The nose of a pool robot has a ranging sensor that looks forward, and this part frames it, holds it and fills the opening around it. Measured from the centre of the sensor's window on the front plane, the opening is 42.6 mm wide at 12.8 mm below, 48.6 at 6 below and 38.6 at 9.3 above. The window, an oval of 22.6 × 14.6 mm, lies flush with the front plane; the sensor's 23 × 15 mm nose follows 2.5 mm behind it, and its larger body begins 10 mm behind. A level shelf 1 mm above the centre has a hole for a 2.9 mm tapping screw 30 mm to each side and 18.5 mm back. Nothing may shade the beam, under water or in the sun; 40,000 a year.

The sensor needs a firm seat and a free view, so an oval tube with walls of a little over 1 mm holds window and sensor nose, and nothing stands ahead of the window. The tube ends 0.5 mm behind the front plane. Around it the face falls back in facets by 4.5 mm. They lean toward the window and can throw light across in front of it, but they lie behind the front plane, so none of that light goes straight into the window's face.

The outline follows the opening with about 0.3 mm of gap. The body is 10 mm deep, and the sensor's larger body stops against the tube's rear end.

Two feet, 9.8 mm wide, run back over the shelf. Their screw slots are open at the rear, because the part is injection moulded and pulled forward: closed holes would need a slide across the pull. The slots also let the frame be set before the screws are tightened.

Black ABS is enough for a part that carries only a light sensor.

CAD program (build123d, mm):

```python
"""Sensor bezel. The origin is the robot's: the window's centre on the front plane is at (0, -209.5, 90). The nose points to -y; z is up."""

import math
from build123d import *

CUT = Mode.SUBTRACT
SIDES = (1, -1)
FAR = 260  # beyond the whole robot
WALL = 2.5  # housings
DRAFT = 1


def lean(height, angle=DRAFT):
    return abs(height) * math.tan(math.radians(angle))


def both(points):
    """Each (x, ...) and its mirror image."""
    return [(s * p[0], *p[1:]) for p in points for s in SIDES]


def whole(half):
    """A symmetric outline from its right half."""
    return [*half, *((-p[0], *p[1:]) for p in half[::-1] if p[0])]


def outline(*runs, r=0):
    """A flat face: corners as tuples, smooth runs as lists (three points give an arc); r rounds all corners."""
    edges, last = [], None
    first = Vector(runs[0][0] if isinstance(runs[0], list) else runs[0])
    for run in (*runs, tuple(first)):
        points = [Vector(p) for p in run] if isinstance(run, list) else [Vector(run)]
        if last is not None and (points[0] - last).length > 1e-6:
            edges.append(Edge.make_line(last, points[0]))
        if len(points) > 1:
            edges.append(Edge.make_three_point_arc(*points) if len(points) == 3 else Edge.make_spline(points))
        last = points[-1]
    face = Face(Wire(edges))
    return face.fillet_2d(r, face.vertices()) if r else face


def rect(x0, x1, y0, y1, r=0):
    return outline((x0, y0), (x1, y0), (x1, y1), (x0, y1), r=r)


def oval(length, r, at=(0, 0)):
    """A slot along the first axis, length between its centres."""
    (u, v), h = at, length / 2
    return outline([(u + h, v - r), (u + h + r, v), (u + h, v + r)], [(u - h, v + r), (u - h - r, v), (u - h, v - r)])


def station(axis, at):
    """The sketch plane across an axis; its coordinates are (y, z), (x, z) or (x, y)."""
    return {"x": Plane.YZ.offset(at), "y": Plane.XZ.offset(-at), "z": Plane.XY.offset(at)}[axis]


def along(axis, face, start=-FAR, end=FAR):
    return Solid.extrude(station(axis, start) * face, Vector(*((end - start) * (axis == a) for a in "xyz")))


def blend(axis, *sections, ruled=True):
    """A loft through (place, face) sections."""
    return Solid.make_loft([(station(axis, at) * face).outer_wire() for at, face in sections], ruled)


def block(x0, x1, y0, y1, z0, z1):
    return along("z", rect(x0, x1, y0, y1), z0, z1)


def tapered(x0, x1, y0, y1, start, end, r=0, draft=DRAFT, axis="z"):
    """A rounded block that narrows from start to end (widens, with a negative draft)."""
    d = lean(end - start, draft)
    return blend(axis, (start, rect(x0, x1, y0, y1, r)), (end, rect(x0 + d, x1 - d, y0 + d, y1 - d, r and r - d)))


def shifted(points, t):
    """An open polyline moved by t to its left."""
    ways = [(Vector(b) - Vector(a)).normalized() for a, b in zip(points, points[1:])]
    left = [Vector(-w.Y, w.X) for w in ways]
    return [tuple(Vector(p) + (a + b) * (t / (1 + a.dot(b))))[:2] for p, a, b in zip(points, left[:1] + left, left + left[-1:])]


BEZEL_Z, BEZEL_KNEE, BEZEL_TOP, BEZEL_X = 77.5, 84, 99, (21, 24, 19)  # half widths at foot, knee and top


def bezel_face(t):
    """The sensor bezel from the front, t inside its edge."""
    corners = [(0, BEZEL_Z), *zip(BEZEL_X, (BEZEL_Z, BEZEL_KNEE, BEZEL_TOP)), (0, BEZEL_TOP)]
    return outline(*whole(shifted(corners, t)[1:-1]), r=3.6 - t * 0.8)


SHELF_Z = 91
BEZEL_Y, WINDOW_Z, WINDOW_SPAN, WINDOW_R = -209.5, 90, 8, 7.5
FUNNEL, FUNNEL_DEEP = [(9, 82), (12.5, 86.5), (10.5, 97)], 4.5  # (x, z) of the corners at which the bezel's facets meet the oval
BEZEL_SCREWS = both([(30, -191)])


def window_face(t):
    return oval(WINDOW_SPAN, WINDOW_R + t, (0, WINDOW_Z))


def foot(x, y0, y1, z, screw_y):
    """A foot that runs along y from y0, with a slot for its screw."""
    way = math.copysign(1, y1 - y0)
    slot = along("z", outline((x - 1.8, y1 + way), [(x - 1.65, screw_y), (x, screw_y - way * 1.65), (x + 1.65, screw_y)], (x + 1.8, y1 + way)), z - 1, z + 4)
    return tapered(x - 4.9, x + 4.9, z - 0.03, z + WALL + lean(screw_y - y0, 0.55), y0, y1, draft=0.55, axis="y") - slot


def bezel_funnel(t):
    """The faceted recess round the window, moved back by t."""
    return blend("y", (BEZEL_Y + t, bezel_face(1.3)), (BEZEL_Y + FUNNEL_DEEP + t, outline(*whole(FUNNEL), r=2)))


back = BEZEL_Y + 10
with BuildPart() as bezel:
    add(blend("y", (BEZEL_Y, bezel_face(0.2)), (back, bezel_face(0))))
    add(blend("y", (BEZEL_Y + 2, bezel_face(1.9)), (back, bezel_face(1.7))) - bezel_funnel(2), mode=CUT)
    add(bezel_funnel(0), mode=CUT)
    # The oval tube that carries window and sensor
    add(blend("y", (BEZEL_Y + 0.5, window_face(1)), (BEZEL_Y + 5.5, window_face(1.2)), (back, window_face(1.1))))
    add(blend("y", (BEZEL_Y, window_face(-0.08)), (BEZEL_Y + 3, window_face(-0.12)), (back, window_face(-0.02))), mode=CUT)
    # Flange and feet
    add([block(*sorted((s * 20.5, s * 35)), back - 2, back, SHELF_Z - 0.03, SHELF_Z + 5) for s in SIDES])
    add([foot(x, back, y + 5, SHELF_Z, y) for x, y in BEZEL_SCREWS])

result = bezel.part
```
